Two arm links meet at a suit's elbow on parallel axles 50 mm apart, held by a pair of cheeks. The links must share the bend equally, each turning up to 60° against the cheeks. Design the toothed piece that is fixed to each link and keeps them in time, one on each link.

From the 8 mm axle as datum, the link offers a 5 mm dowel at 30 mm and an M5 thread at 46 mm along its length, away from the other axle. Between link face and cheek there are 5.5 mm. Stop pads of 14 mm diameter stand 39 mm from the axle.

With the arm straight and the drive at full pressure, the teeth pass 1.4 kN at the pitch circle. Twelve a year, and one drawing should fit both links and both arms.

Equal turning on a 50 mm centre distance means a 25 mm pitch radius on each piece. Module 2 with 25 teeth to the full circle gives exactly that. Only 13 teeth are cut. They cover 60° either way, so the piece can be turned over for the other arm. The row sits a quarter pitch off centre, which lets two identical sectors mesh.

Load settles the material. The teeth are thinned for backlash and have no root fillet, so each is 3.3 mm thick at the root and 5 mm wide. If one tooth takes the 1.4 kN at its tip, 1.3 kN pushes across it, 4.2 mm above the root: 6 × 1,300 × 4.2/(5 × 3.3²) = about 600 MPa. Mild steel would yield; 450 HB wear steel yields near 1,200 MPa, twice that, and resists wear. At 5 mm thick it leaves 0.5 mm to the cheek.

The outline is laser-cut with 0.4 mm of backlash, and the axle and dowel holes are reamed. A tail carries the dowel and screw. The tooth tips reach 27 mm, 5 mm short of the stop pads.

The model, in build123d:

```python
"""Elbow sector."""

import math
from build123d import *

CLEAR = {3: 3.4, 4: 4.5, 5: 5.5, 6: 6.6, 8: 9, 10: 11}  # ISO 273 medium
SLIP = 0.02
MODULE, TEETH, SECTOR_TEETH, BACKLASH, SECTOR_T = 2, 25, 13, 0.4, 5
AXLE_GAP = MODULE * TEETH
HALF = AXLE_GAP / 2
SECTOR_DOWEL, SECTOR_SCREW = 30, 46
CRANK = 75
ROD_SCREW = 5


def polar(r, angle, centre=(0, 0)):
    return (centre[0] + r * math.cos(math.radians(angle)), centre[1] + r * math.sin(math.radians(angle)))


def heading(a, b):
    return math.degrees(math.atan2(b[1] - a[1], b[0] - a[0]))


def hull(*circles, mode=Mode.ADD):
    """Sketch: the outline stretched round circles (x, y, r)."""
    sides = []
    for a in circles:
        for b in circles:
            span = math.dist(a[:2], b[:2])
            if span > abs(a[2] - b[2]):
                normal = (heading(a, b) - math.degrees(math.acos((a[2] - b[2]) / span))) % 360
                reach = lambda c: c[0] * polar(1, normal)[0] + c[1] * polar(1, normal)[1] + c[2]
                if all(reach(c) <= reach(a) + 1e-7 for c in circles):
                    sides.append((normal, a, b))
    sides.sort()
    edges = []
    for (n, a, b), (m, _, _) in zip(sides, sides[1:] + sides[:1]):
        edges.append(Edge.make_line(polar(a[2], n, a), polar(b[2], n, b)))
        edges.append(Edge.make_three_point_arc(*(polar(b[2], n + (m - n) % 360 * f, b) for f in (0, 0.5, 1))))
    add(Face(Wire(edges)), mode=mode)


def holes(d, *places):
    with Locations(*places):
        Circle(d / 2, mode=Mode.SUBTRACT)


axle = 8
tail = SECTOR_SCREW

root, tip, base = HALF - 1.25 * MODULE, HALF + MODULE, HALF * math.cos(math.radians(20))
involute = lambda r: math.degrees(math.sqrt((r / base) ** 2 - 1) - math.acos(base / r))
half = lambda r: math.degrees((math.pi * MODULE - BACKLASH) / 4 / HALF) + involute(HALF) - involute(max(r, base))
pitch, edges, ends = 360 / TEETH, [], []
for k in range(SECTOR_TEETH):
    middle = -90 + (k - SECTOR_TEETH // 2 + 0.25) * pitch
    a, b = ([polar(r, middle + way * half(r)) for r in (root, base, HALF, tip)] for way in (-1, 1))
    edges += [Edge.make_line(*a[:2]), Edge.make_three_point_arc(*a[1:]), Edge.make_line(a[3], b[3]),
              Edge.make_three_point_arc(*b[:0:-1]), Edge.make_line(b[1], b[0])]
    ends += [a[0], b[0]]
edges += [Edge.make_line(a, b) for a, b in zip(ends[1::2], ends[2::2] + ends[:1])]
with BuildPart() as piece:
    with BuildSketch():
        add(Face(Wire(edges)))
        hull((0, 0, root - 0.5), (0, tail, 10))
        holes(axle + SLIP, (0, 0))
        holes(5, (0, SECTOR_DOWEL))
        holes(CLEAR[5], (0, SECTOR_SCREW))
        if tail == CRANK:
            holes(ROD_SCREW, (0, CRANK))
    extrude(amount=SECTOR_T)

result = piece.part
```
